One end of a water cannon's tilting barrel piece turns in this housing, which is bolted to a water arm. z runs along the tilt axis from the barrel piece's shoulder toward the arm (mm). Angles run counter-clockwise as seen from the arm, and 45 degrees is straight down.

- Arm's face at z = 44, 90 across: three M8 on a 74 circle at 90, 210 and 330 degrees; two 8 mm dowels on a 76 circle at 120 and 300 degrees. The face is plain, and a 53 x 3 O-ring seals the joint.
- Journal: 55 across, with a row of 28 polyamide-imide balls of 6 mm at z = 12.5, which are fed in after the housing is on.
- Seals on the journal at z = 31.5 and 37.5, for a 50 bore; a weather ring of 2 mm cord at z = 4.8, for a 56 bore.
- The arm pulls with 2.4 kN along z at 12 bar; the jet adds 300 N across.
- For fitting, the housing slides 1.8 toward the shoulder.
- A 5 mm stop pin stands 6 out of the shoulder at radius 32.4 and swings from 23 to 162 degrees.
- Wet, outdoors, greased. 500 a year.

The arm's pull passes from the flange through the balls to the journal: 2,400 N / 28 is 86 N along the axis for each ball. The race is cut straight into the A356 casting and hard anodised, which saves a separate ring. The polyamide-imide balls spare it; steel ones would dent it. A stepped hole through a flat pad feeds the balls.

The body is 42 mm long. That leaves 2 mm at the shoulder, so it can slide its 1.8 mm. The stop pin then reaches 5.8 mm into the end face, and its curved track is 6 mm deep.

Sand casting suits 500 a year. The flange is 11 mm thick, but the M8 holes are drilled 18 mm deep, so a boss stands behind each one instead of a thicker flange all round. The bore steps from 56 to 53 mm, then narrows to 50 mm by a cone that the seals can pass. A grease nipple feeds the chamber, and a 3 mm hole drains it.

The part in build123d (millimetres):

```python
"""Support housing. z = 0 is its open end, 2 mm from the barrel piece's shoulder, so each z here is 2 less than in the brief; only TILT's face, step and seals are 11 less.

What concerns PAN, bearings, worms, wheels, shims, motors and encoders belongs to other parts of the water cannon.
"""

import functools
import math
from types import SimpleNamespace as Sizes
from build123d import *

TILT_Y, TILT_Z = 40, 305                  # the tilt axis's place on the whole water cannon
ELEVATION = 44
TILT_RANGE = (-45, 90)
LEAN = 15                                 # of the water arm
WORM_SLOPE = 45                           # sets how this housing is turned about the tilt axis
PAN_WORM_Z, TILT_WORM_X = 53, -67
DRAFT = 1.2
STOCK = 2                                 # on cast faces that are machined
EDGE = 0.5
BLEND = 2.5                               # of inside corners on castings
DRILL_POINT = 140
TAP_DRILL = {3: 2.5, 4: 3.3, 5: 4.2, 6: 5, 8: 6.8, 10: 8.5}
LOWER_BEARING, UPPER_BEARING = (80, 100, 10, 86), (60, 78, 10, 65.6)     # 6816 and 6812: bore, outside, width, inner ring
LOWER_BEARING_Z = -21
UPPER_BEARING_Z = 14
BALL_D, RACE_R, RACE_PLAY, RACE_GAP = 6, 3.15, 0.06, 1     # under thrust the balls bear at about 48 degrees
PLUG_M = 10
PLUG_PITCH = 1
PLUG_THREAD = 5.5
PLUG_SEAT = 8.5
FILLING_D = 6.2
NIPPLE_M = 6
NIPPLE_DEPTH = 7
WEEP_D = 3
GROOVE_W = 4
FACE_WALL, FACE_DEPTH = 2, 2.3            # a face ring is stretched over the wall between its groove and the bore
WEATHER_LEAD_IN = 1
TRACK_W = 5.5
OVERRUN = 2
TILT_STOP_R = 32.4
TILT_TRACK = 6
TILT_STOP_ANGLE = -65
DOWEL_PROUD = 7
DOWEL_DRILL = 7.8
DOWEL_FREE = 8.06
MODULE = 1.5
WORM_PD = 18
WORM_OD = WORM_PD + 2 * MODULE
WHEEL_SHIFT, THROAT_R, RIM_RISE = -0.5, WORM_PD / 2 - MODULE, MODULE / 2     # profile shift in mm; the throat's radius about the worm's axis; the rim's height over its floor
SHIM = (85, 65, 1.6)                      # DIN 988; two of them, on the lower bearing's inner ring, set the pan wheel's throat where the worm runs once the water has lifted the housing
WHEEL_W = 16
SHAFT_OFFSET = 15
MOUNT_FLANGE = 6
MOUNT_GAP = 0.5
PAD_W = 20
GALLERY = 1.5                             # between the pan seals and the upper bearing; tell-tale holes lead seepage out of it
PAN = Sizes(d=120, low=-19, face=42, high=44, crown=6, teeth=62, near=86, far=79, gearhead=(0, SHAFT_OFFSET), pad=62, pad_high=28,
            chamber=97.5, roof=16, upper=UPPER_BEARING[1], step=UPPER_BEARING_Z + UPPER_BEARING[2] + GALLERY, seal=60, seals=(30, 36), end=41,
            seat=65, clip=(62, 2.5, 3.5), bore=50)
TILT = Sizes(d=90, low=-25, face=33, high=33, crown=0, teeth=46, near=66, far=56, gearhead=(-SHAFT_OFFSET, 0), pad=51, pad_high=9,
             chamber=74, roof=12, upper=53, step=15, seal=50, seals=(20.5, 26.5), end=31,
             seat=52, clip=(49, 2, 3.5), bore=38)
PAN.wheel_z, TILT.wheel_z = LOWER_BEARING_Z + LOWER_BEARING[2] + 2 * SHIM[2] + WHEEL_W / 2, 0     # of each wheel's joint face, from the plane of its worm at rest
PAN.thinner, TILT.thinner = 0.05, 0.05    # off the worm's thread, so that each mesh keeps its backlash beside the throat: pan when dry, tilt when the water spreads the loops
for _s in (PAN, TILT):
    _s.centres = (_s.teeth * MODULE + WORM_PD) / 2 + WHEEL_SHIFT
    _s.rim, _s.hub = 2 * (_s.centres - THROAT_R + RIM_RISE), 2 * (_s.centres - WORM_OD / 2)
LEAD_IN = 2.5                             # length of the cone that the O-rings pass
FLANGE_D = 90
FLANGE_T = 11
FLANGE_M = 8
FLANGE_PCD = 74
FLANGE_SCREWS = 3
FLANGE_TAP = 16
FLANGE_DRILL = 18
DOWEL_PCD = 76
FLANGE_DOWELS = (90, 270)
SUPPORT_D, SUPPORT_L, SUPPORT_BORE, SUPPORT_RACE_Z, SUPPORT_PAD, SUPPORT_NIPPLE_Z = 75, 42, 56, 10.5, 42, 21
BOSS_W, BOSS_L, BOSS_R = 15, 14, 3


def tan(angle):
    return math.tan(math.radians(angle))


def polar(radius, angle):
    return radius * math.cos(math.radians(angle)), radius * math.sin(math.radians(angle))


def axis_plane(at, along):
    return Plane(origin=at, z_dir=along)


def turn(outline, plane=Plane.XY, mode=Mode.ADD):
    """Revolves a closed outline of (diameter, z) about the plane's z axis."""
    with BuildSketch(Plane(plane.origin, x_dir=plane.x_dir, z_dir=-plane.y_dir), mode=Mode.PRIVATE) as half:
        Polygon(*[(d / 2, z) for d, z in outline], align=None)
    revolve(half.sketch, Axis(plane.origin, plane.z_dir), mode=mode)


def solid_of(outline):
    """Closes an outline on its axis."""
    return [(0, outline[0][1]), *outline, (0, outline[-1][1])]


def turned(outline, plane=Plane.XY):
    """A solid of revolution on its own."""
    with BuildPart(mode=Mode.PRIVATE) as body:
        turn(solid_of(outline), plane)
    return body.part


def ring(outside, inside, z0, z1, plane=Plane.XY, mode=Mode.ADD):
    turn([(inside, z0), (outside, z0), (outside, z1), (inside, z1)], plane, mode)


def drill(at, along, d, depth, tap=0, tap_depth=0, point=True):
    """A hole from at, with the drill's point; a tapped length is plain at the thread's diameter."""
    mouth = [(tap, 0), (tap, tap_depth), (d, tap_depth)] if tap else [(d, 0)]
    turn([(0, 0), *mouth, (d, depth), (0, depth + point * d / 2 / tan(DRILL_POINT / 2))], axis_plane(at, along), Mode.SUBTRACT)


BORE = 1


def race(diameter, z, side, plane=Plane.XY, slip=0):
    """A ball groove in a bore of this diameter, or in its journal; slip lets the journal float."""
    with BuildSketch(Plane(plane.origin, x_dir=plane.x_dir, z_dir=-plane.y_dir), mode=Mode.PRIVATE) as groove:
        with Locations((groove_radius(diameter, side), z)):
            SlotCenterToCenter(slip, 2 * RACE_R, rotation=90) if slip else Circle(RACE_R)
    revolve(groove.sketch, Axis(plane.origin, plane.z_dir), mode=Mode.SUBTRACT)


def race_radius(diameter):
    """Of the balls' centres."""
    return diameter / 2 - RACE_GAP / 4


def groove_radius(diameter, side):
    return race_radius(diameter) - side * (RACE_R - BALL_D / 2 - RACE_PLAY)


def weather_mouth(bore, z):
    """The lead-in of a bore that a weather ring enters."""
    return [(bore + 2 * EDGE, z), (bore, z + WEATHER_LEAD_IN)]


def face_groove(bore, face):
    inside = bore + 2 * FACE_WALL
    ring(inside + 2 * GROOVE_W, inside, face - FACE_DEPTH, face, mode=Mode.SUBTRACT)


def arc_slot(radius, start, end, width):
    with BuildSketch(mode=Mode.PRIVATE) as slot:
        with BuildLine(mode=Mode.PRIVATE):
            arc = CenterArc((0, 0), radius, start, end - start)
        SlotArc(arc, width)
    return slot.sketch


def blended(*bodies, radius=BLEND):
    """The bodies as one casting, rounded where they meet."""
    with BuildPart(mode=Mode.PRIVATE) as casting:
        add(list(bodies))
        fillet(new_edges(*bodies, combined=casting.part), radius)
    return casting.part


def narrowed(d, length):
    return d - 2 * abs(length) * tan(DRAFT)


def pattern(count, phase=0):
    return [phase + 360 * k / count for k in range(count)]


def worm_plane(s):
    """z runs along the worm toward the gearhead, x points at the wheel."""
    return Plane((0, s.centres, 0), x_dir=(0, -1, 0), z_dir=(1, 0, 0))


def dowel_hole(at):
    drill(at, (0, 0, -1), DOWEL_DRILL, DOWEL_PROUD + 1.5, DOWEL_FREE, DOWEL_PROUD + 0.7)


def flange_places(phases):
    """Of the screws and of the dowels on a housing's flange face."""
    return [polar(FLANGE_PCD / 2, angle) for angle in pattern(FLANGE_SCREWS, phases[0])], [polar(DOWEL_PCD / 2, angle + phases[1]) for angle in FLANGE_DOWELS]


def flange_holes(face, phases):
    screws, dowels = flange_places(phases)
    for at in screws:
        drill((*at, face), (0, 0, -1), TAP_DRILL[FLANGE_M], FLANGE_DRILL, FLANGE_M, FLANGE_TAP)
    for at in dowels:
        dowel_hole((*at, face))


def filled_race(bore, z, pad):
    """A housing's race, and the hole through which its balls are fed; the plug stops on the hole's step."""
    race(bore, z, BORE)
    tapped, core = PLUG_THREAD + 1.5 * PLUG_PITCH, PLUG_M - PLUG_PITCH
    turn(solid_of([(PLUG_M, 0), (PLUG_M, tapped), (core, tapped), (core, PLUG_SEAT), (FILLING_D, PLUG_SEAT), (FILLING_D, pad - bore / 2 + 1)]),
         axis_plane((0, -pad, z), (0, 1, 0)), Mode.SUBTRACT)


SUPPORT_PHASES = (90, 90 - WORM_SLOPE - LEAN)
SUPPORT_PARTING = SUPPORT_L - FLANGE_T
SUPPORT_TURN = WORM_SLOPE + 180           # of its x axis about the tilt axis
TILT_STOP_ARC = tuple(TILT_STOP_ANGLE + end - SUPPORT_TURN + 360 for end in (TILT_RANGE[0] - OVERRUN, TILT_RANGE[1] + OVERRUN))


@functools.cache
def support_casting():
    rim, root = FLANGE_D + 2 * STOCK, SUPPORT_PARTING + 1
    drum = turned([(SUPPORT_D - 0.6, -STOCK - 2 * BLEND), (SUPPORT_D + 1, root)])
    flange = turned([(rim + 4 * BLEND, SUPPORT_PARTING), (rim + 4 * BLEND, SUPPORT_L + STOCK)])
    with BuildPart(mode=Mode.PRIVATE) as boss:
        with BuildSketch(Plane.XY.offset(root), mode=Mode.PRIVATE) as section:
            with Locations((FLANGE_D / 2 - EDGE, 0)):
                RectangleRounded(BOSS_W, BOSS_W, BOSS_R, align=(Align.MAX, Align.CENTER))
        extrude(-section.sketch.face(), BOSS_L + 1, taper=DRAFT)
        fillet(boss.edges().group_by(Axis.Z)[0], BOSS_R - 1)
    bosses = [Rot(Z=angle) * boss.part for angle in pattern(FLANGE_SCREWS, SUPPORT_PHASES[0])]
    with BuildPart(mode=Mode.PRIVATE) as pad:
        with BuildSketch(Plane.XY.offset(root), mode=Mode.PRIVATE) as section:
            Rectangle(PAD_W, SUPPORT_PAD + STOCK, align=(Align.CENTER, Align.MAX))
        extrude(-section.sketch.face(), root + STOCK + 1, taper=DRAFT)
    with BuildPart(mode=Mode.PRIVATE) as casting:
        add(blended(drum, flange, *bosses, pad.part))
        turn(solid_of([(narrowed(rim, SUPPORT_PARTING + STOCK), -STOCK), (rim, SUPPORT_PARTING), (narrowed(rim, FLANGE_T + STOCK), SUPPORT_L + STOCK)]), mode=Mode.INTERSECT)
    return casting.part


def support_rim():
    return [(FLANGE_D, 0), (FLANGE_D, SUPPORT_L - EDGE), (FLANGE_D - 2 * EDGE, SUPPORT_L)]


def support_bore():
    step = SUPPORT_L - TILT.face + TILT.step
    return [*weather_mouth(SUPPORT_BORE, 0), (SUPPORT_BORE, step), (TILT.seal + 3, step), (TILT.seal, step + LEAD_IN), (TILT.seal, SUPPORT_L)]


SUPPORT_WEEP = (*polar(SUPPORT_D / 2 + 1, WORM_SLOPE), SUPPORT_NIPPLE_Z), (*polar(-1, WORM_SLOPE), 0), (SUPPORT_D - SUPPORT_BORE) / 2 + 2     # it points down
LEFT_JOURNAL = Plane((TILT_WORM_X, 0, 0), x_dir=(0, 0, 1), z_dir=(-1, 0, 0))
MOTOR_AXIS = Plane((SHAFT_OFFSET, 0, 0))


def about_tilt(x, angle, side=1):
    """A frame on the tilt axis whose z points to that side, and whose x lies at angle above the forward direction."""
    return Plane((x, TILT_Y, TILT_Z), x_dir=(0, *polar(1, angle)), z_dir=(side, 0, 0)).location


PAN.place = Location((0, 0, PAN_WORM_Z))
TILT.place = about_tilt(TILT_WORM_X, WORM_SLOPE + 180, -1)
TEE_PLACE = Location((0, TILT_Y, TILT_Z), (ELEVATION, 0, 0))
PAN.journal, TILT.journal = PAN.place, TEE_PLACE * LEFT_JOURNAL.location
PAN.wheel_turn, TILT.wheel_turn = 0, WORM_SLOPE + 180 - (ELEVATION + 90)     # of the wheel's keyway in its housing
PAN.motor_turn, TILT.motor_turn = 90, 0
PAN.encoder_turn, TILT.encoder_turn = 120, 0
PAN.lead_turn, TILT.lead_turn = -45, -90
FLIP = Rot(180, 0, 0)
for _s in (PAN, TILT):
    _s.axis = _s.place * worm_plane(_s).location
    _tooth = (_s.wheel_turn - 90) / 360 * _s.teeth     # how far a tooth stands past the worm, in pitches
    _s.worm_turn = Rot(Z=360 * (_tooth % 1))
    _s.worm = _s.axis * _s.worm_turn
    _s.motor = _s.axis * Pos(Z=_s.near) * FLIP * Rot(Z=_s.motor_turn)
    _s.can = _s.motor * MOTOR_AXIS.location * Rot(Z=_s.lead_turn)
    _s.shaft = _s.worm * Pos(Z=_s.near) * FLIP
    _s.mount = _s.axis * Pos(Z=-_s.far - MOUNT_GAP - MOUNT_FLANGE) * Rot(Z=_s.encoder_turn)
    _s.encoder_shaft = _s.worm * Pos(Z=-_s.far - MOUNT_GAP - MOUNT_FLANGE)

with BuildPart() as housing:
    add(support_casting())
    turn(solid_of(support_rim()), mode=Mode.INTERSECT)
    turn(solid_of(support_bore()), mode=Mode.SUBTRACT)
    face_groove(TILT.seal, SUPPORT_L)
    with Locations((0, -SUPPORT_PAD, 0)):
        Box(PAD_W + 3 * BLEND, 10, SUPPORT_PARTING, align=(Align.CENTER, Align.MAX, Align.MIN), mode=Mode.SUBTRACT)
    filled_race(SUPPORT_BORE, SUPPORT_RACE_Z, SUPPORT_PAD)
    drill((0, -SUPPORT_PAD, SUPPORT_NIPPLE_Z), (0, 1, 0), TAP_DRILL[NIPPLE_M], SUPPORT_PAD - SUPPORT_BORE / 2 + 1, NIPPLE_M, NIPPLE_DEPTH)
    drill(*SUPPORT_WEEP[:2], WEEP_D, SUPPORT_WEEP[2])
    flange_holes(SUPPORT_L, SUPPORT_PHASES)
    extrude(arc_slot(TILT_STOP_R, *TILT_STOP_ARC, TRACK_W), TILT_TRACK, (0, 0, 1), mode=Mode.SUBTRACT)

result = housing.part
```
